This is the lower sheet of a removable service panel at the rear of a drum-shaped robot. Behind it stand two controllers whose keys must be reachable with the panel on.

Datum: the drum's axis, the middle of the rear as 0 degrees, and the sheet's lower edge as z = 0. Brackets carry that edge near both ends; their outer faces lie at radius 197.6 mm and each has a screw boss at 35 degrees to either side, z = 13. The fixed shell ends at 40 degrees on each side. An upper sheet of inner radius 199 mm is joined over this one from z = 106 upward. The jambs behind have their outer faces at radius 197.8 mm and step outward at z = 124, so stay below that.

The keys and screens are centred 17 degrees to either side, reach 27 mm from there and start at z = 83. They continue up behind the upper sheet. Indoors, handled by pupils. One is needed.

A single curved sheet with openings suits laser cutting: cut it flat from 1 mm ABS, then roll it hot over a form. Under the laser ABS gives off styrene and some hydrogen cyanide, so have it cut at a shop that takes ABS and extracts the fumes. ABS also lets the upper sheet be cemented on with solvent.

The inner radius is 197.9 mm, 0.3 mm clear of the brackets and 0.1 mm clear of the jambs. The outer radius is then 198.9 mm, which leaves 0.1 mm for cement under the upper sheet. The height is 123 mm, 1 mm short of the jambs' step, so the two sheets overlap by 17 mm.

The sheet spans 39.8 degrees to either side. That leaves 0.2 degrees, about 0.7 mm, to the fixed shell at each edge.

Two windows, each 17.4 degrees or about 60 mm wide, start at z = 77, 6 mm below the keys, and run out through the top edge, so that matching cuts in the upper sheet complete them. Two 4 mm holes at 35 degrees and z = 13 take the lower screws.

The model, in build123d:

```python
"""Panel skirt. With the upper sheet cemented over it, it is the service panel: four screws free it, and the controllers pull straight out. The middle of the rear lies at -y."""

import math
from build123d import *

CLEAR = 4
DRUM_R, SHEET, GLUE, REAR_GAP = 200, 1, 0.1, 0.5
WALL_IN = DRUM_R - SHEET
SKIRT_R = WALL_IN - GLUE
SKIRT_IN = SKIRT_R - SHEET
SKIRT_Z = 55
SILL_Z = 178
DOOR_GAP = 0.2
PANEL_ANGLE = 40
KEYPAD_SPREAD = 8.7
KEYPAD_Z = 132
SHELL_BOSS_ANGLE, SHELL_SCREW_Z = 5, 68
PANEL_FOOT_ANGLE = PANEL_ANGLE - SHELL_BOSS_ANGLE
BRICK_ANGLES = (163, 197)
UP = (Align.CENTER, Align.CENTER, Align.MIN)
X = Vector(1, 0, 0)
Z = Vector(0, 0, 1)
CUT = Mode.SUBTRACT


def sin(a):
    return math.sin(math.radians(a))


def cos(a):
    return math.cos(math.radians(a))


def around(r, angle, z=0):
    """A point on the drum, by its angle from -y, here the middle of the rear."""
    return Vector(r * sin(angle), -r * cos(angle), z)


def angle_of(x, r):
    return math.degrees(math.asin(x / r))


def at(origin, z=Z, x=None):
    """A place whose own z (and x) point the given ways."""
    z = Vector(z)
    return Plane(origin, x_dir=x or (X if abs(z.X) < 1e-6 else Z.cross(z)), z_dir=z).location


def holes(points, way, d, depth, mode=CUT):
    """Blind holes (or pegs) that start at the points and run the given way."""
    with Locations(*[at(p, way) for p in points]):
        Cylinder(d / 2, depth, align=UP, mode=mode)


def sector(r0, r1, a0, a1, z=0):
    """Part of a ring about the drum's axis."""
    with BuildSketch(Plane.XY.offset(z)) as ring:
        with BuildLine():
            for r in (r0, r1):
                ThreePointArc(around(r, a0), around(r, (a0 + a1) / 2), around(r, a1))
            for a in (a0, a1):
                Line(around(r0, a), around(r1, a))
        make_face()
    return ring.sketch


def rolled(r_in, thickness, height, half=None):
    """A sheet rolled into an arc that spans this angle to either side, or into a ring with its seam at +y."""
    half = half or 180 - angle_of(REAR_GAP / 2, r_in)
    extrude(sector(r_in, r_in + thickness, -half, half), amount=height, dir=Z)


def window(a0, a1, z0, z1):
    extrude(sector(DRUM_R - 10, DRUM_R + 10, a0, a1, z0), amount=z1 - z0, dir=Z, mode=CUT)


def sheet_screws(angle, z):
    for a in (angle, -angle):
        holes([around(DRUM_R + 1, a, z)], -around(1, a), CLEAR, 10)


KEYPAD_ANGLES = [a - 180 for a in BRICK_ANGLES]

with BuildPart() as skirt:
    rolled(SKIRT_IN, SHEET, SILL_Z - SKIRT_Z, PANEL_ANGLE - DOOR_GAP)
    for a in KEYPAD_ANGLES:
        window(a - KEYPAD_SPREAD, a + KEYPAD_SPREAD, KEYPAD_Z - SKIRT_Z, SILL_Z - SKIRT_Z)
    sheet_screws(PANEL_FOOT_ANGLE, SHELL_SCREW_Z - SKIRT_Z)

result = skirt.part
```
